This is the outer body of an outdoor gear motor, 2,000 a year. It joins the front flange to the rear cover, 200 mm apart, holds the stator and sheds up to 50 W during ten-minute runs. Distances run from the front face.

Inside, from the front, sit gear parts of 81.9 mm diameter, ending at 135.6 mm, with O-rings at 1.8 to 4.5 and 131.6 to 134.3 mm that need an 82 mm bore. The stator stack follows from 144 to 184 mm. It is steel, 80.07 to 80.165 mm across, with a tab 3.8 mm wide reaching 40.6 mm radius; it goes in from the rear and must stay tight to 95 °C. A 77 mm insulator stands in front of it. The cover's spigot is 81.96 mm across and 5.5 mm long, with an O-ring.

Both ends take four M4 screws on a 90 mm circle, 54 degrees from horizontal, reaching in about 10 mm. Stay within 112 mm square. Gear torque bypasses this part; it sees under 1 Nm.

The section is the same from end to end, so I extrude it in 6063-T6 with fins and screw ribs in place, saw it, and bore it from both ends. Black anodising protects it and helps it radiate.

The tube is 89 mm outside, which leaves 3.5 mm of wall round the 82 mm bores. Seven fins a side, 4 mm high, add cooling surface. Four ribs hold the M4 threads, 12 mm deep in blind holes, so water cannot follow a screw inside.

The extruded 78 mm bore is left standing from 136.1 to 144 mm. Its rear edge stops the stator and its front edge stays 0.5 mm clear of the gear parts. The stator seat is 80 mm, -0.03/0, so at least 0.07 mm of interference remains: 0.07 / (80 × 11.7e-6) = 75 K above room temperature. A 4 mm keyway for the tab reaches 40.8 mm radius, just inside the 41 mm of the O-ring bores, so it never crosses a seal.

The part in CadQuery (millimetres):

```python
"""Housing."""

from math import cos, hypot, radians, sin, tan
import cadquery as cq

EDGE = 0.3
LEAD_IN = 0.5
AIR = 0.2  # between faces that must not seat
JIG_POINT = 118  # carbide drills of the drill jigs
M4_D, M4_CORE = 4, 3.3
FLANGE_T = 14
PILOT_H = 6
RIB_CIRCLE, RIB_ANGLE = 90, 54  # the face screws, in line with the housing's ribs
RIB_ANGLES = (RIB_ANGLE, 180 - RIB_ANGLE, 180 + RIB_ANGLE, -RIB_ANGLE)
BODY_D, TUBE_D, HOUSING_L = 97, 89, 200
FINS, FIN_PITCH, FIN_ROOT, FIN_TIP = 7, 6.7, 2.2, 1.5
RIB_W, RIB_BLEND, FIN_BLEND = 9, 1.5, 0.5
EXTRUDED_BORE, GEAR_BORE, STATOR_D = 78, 82, 80
STEP_GAP = 0.5  # the housing seats on the flange and the cover on the housing, never on a step of the bore
RIB_THREAD, RIB_DRILL = 12, 15
KEYWAY_W = 4
KEYWAY_TO = 40.8
REAR_Z = FLANGE_T + HOUSING_L
COVER_SPIGOT = 5.5
OUTPUT_SEAL_W, SEAL_SUNK = 7, 0.5  # DIN 3760
OUTPUT_BEARING_W, BEARING_SPAN = 12, 25  # two 6005: the front one locates, the rear one floats
LIP_T = 2.5
HUB_Z = OUTPUT_SEAL_W + SEAL_SUNK - PILOT_H
BEARING_Z = HUB_Z + LIP_T
HUB_END_Z = BEARING_Z + BEARING_SPAN + OUTPUT_BEARING_W
FIRST_W, SECOND_W, THIRD_W, FOURTH_W = 8, 10, 14, 28  # the gear stages
FLOAT = 0.1  # at each face of a planet
SUN_SHORT = 0.5  # off a sun's nose: the thrust washers stop the floating stages before it touches
CARRIER_T = 6
OUTPUT_CARRIER_T = 7
CHEEK_T = 5
LAND_H = 1.2
WASHER_T = 0.8
HUB_GAP = 0.5
POST_H = FOURTH_W + 2 * FLOAT + LAND_H
FOURTH_Z = HUB_END_Z + HUB_GAP
CHEEK_Z = FOURTH_Z + OUTPUT_CARRIER_T + POST_H - LAND_H
THIRD_Z = CHEEK_Z + CHEEK_T + FLOAT + WASHER_T
SECOND_Z = THIRD_Z + CARRIER_T + THIRD_W + 2 * FLOAT + WASHER_T
FIRST_Z = SECOND_Z + CARRIER_T + SECOND_W + 2 * FLOAT + WASHER_T
PLATE_Z = FIRST_Z + CARRIER_T + FIRST_W + 2 * FLOAT + WASHER_T
PLANET_Z = FIRST_Z + CARRIER_T + FLOAT
PLATE_T = 14
INPUT_SEAL_W = 5
FRONT_BEARING_W = 7
PINION_L = 8
NECK_L = 9
PINION_Z = PLANET_Z + FLOAT + SUN_SHORT
INPUT_SEAL_Z = PINION_Z + PINION_L + NECK_L + AIR
FRONT_BEARING_Z = INPUT_SEAL_Z + INPUT_SEAL_W + 0.5
COLLAR_Z = FRONT_BEARING_Z + FRONT_BEARING_W
CORE_GAP = 1
STACK_Z = COLLAR_Z + CORE_GAP


def polar(r, angle):
    return r * cos(radians(angle)), r * sin(radians(angle))


def turned(corners):
    """A solid turned about Z from (diameter, z) corners."""
    points = [(d / 2, z) for d, z in corners]
    return cq.Workplane("XZ").polyline(points).close().revolve(360, (0, 0, 0), (0, 1, 0))


def point_length(d, point):
    return d / 2 / tan(radians(point / 2))


def on_tube(edge):
    c = edge.Center()
    return abs(hypot(c.x, c.y) - TUBE_D / 2) < 0.01


RIB_PLACES = [polar(RIB_CIRCLE / 2, a) for a in RIB_ANGLES]

PLATE_STEP = PLATE_Z + PLATE_T + STEP_GAP - FLANGE_T
STATOR_STEP = STACK_Z - FLANGE_T
COVER_STEP = REAR_Z - COVER_SPIGOT - STEP_GAP - FLANGE_T
HOUSING_BORE = [
    (GEAR_BORE + 2 * LEAD_IN, 0), (GEAR_BORE, 1), (GEAR_BORE, PLATE_STEP),
    (EXTRUDED_BORE, PLATE_STEP), (EXTRUDED_BORE, STATOR_STEP), (STATOR_D, STATOR_STEP),
    (STATOR_D, COVER_STEP - EDGE), (STATOR_D + 2 * EDGE, COVER_STEP), (GEAR_BORE, COVER_STEP),
    (GEAR_BORE, HOUSING_L - 1), (GEAR_BORE + 2 * LEAD_IN, HOUSING_L),
]

# the tube with the four screw ribs blended into it
ribs = cq.Workplane("XY").pushPoints(RIB_PLACES).circle(RIB_W / 2).extrude(HOUSING_L)
housing = (
    cq.Workplane("XY")
    .circle(TUBE_D / 2)
    .extrude(HOUSING_L)
    .union(ribs)
    .edges("|Z")
    .filter(lambda e: on_tube(e) and abs(e.Center().y) > 1)
    .fillet(RIB_BLEND)
)

# cooling fins on both sides
root, tip = TUBE_D / 2 - 0.5, BODY_D / 2
fin = (
    cq.Workplane("XY")
    .polyline([(root, -FIN_ROOT / 2), (tip, -FIN_TIP / 2), (tip, FIN_TIP / 2), (root, FIN_ROOT / 2)])
    .close()
    .extrude(HOUSING_L)
    .edges("|Z and >X")
    .fillet(FIN_BLEND)
)
for side in (0, 180):
    for k in range(FINS):
        angle = side + (k - (FINS - 1) / 2) * FIN_PITCH
        housing = housing.union(fin.rotate((0, 0, 0), (0, 0, 1), angle))
housing = (
    housing.edges("|Z")
    .filter(lambda e: on_tube(e) and abs(e.Center().y) < TUBE_D / 4)
    .fillet(FIN_BLEND)
)

# stepped bore and keyway
housing = housing.cut(turned([(0, 0), *HOUSING_BORE, (0, HOUSING_L)]))
keyway = cq.Workplane("XY").box(KEYWAY_TO, KEYWAY_W, HOUSING_L, centered=(False, True, False))
housing = housing.cut(keyway)

# tapped holes in both ends of the ribs, each with its core hole below the thread
front_hole = turned([
    (0, 0), (M4_D, 0), (M4_D, RIB_THREAD), (M4_CORE, RIB_THREAD), (M4_CORE, RIB_DRILL),
    (0, RIB_DRILL + point_length(M4_CORE, JIG_POINT)),
])
rear_hole = front_hole.rotate((0, 0, 0), (1, 0, 0), 180).translate((0, 0, HOUSING_L))
for x, y in RIB_PLACES:
    housing = housing.cut(front_hole.translate((x, y, 0))).cut(rear_hole.translate((x, y, 0)))

result = housing
```
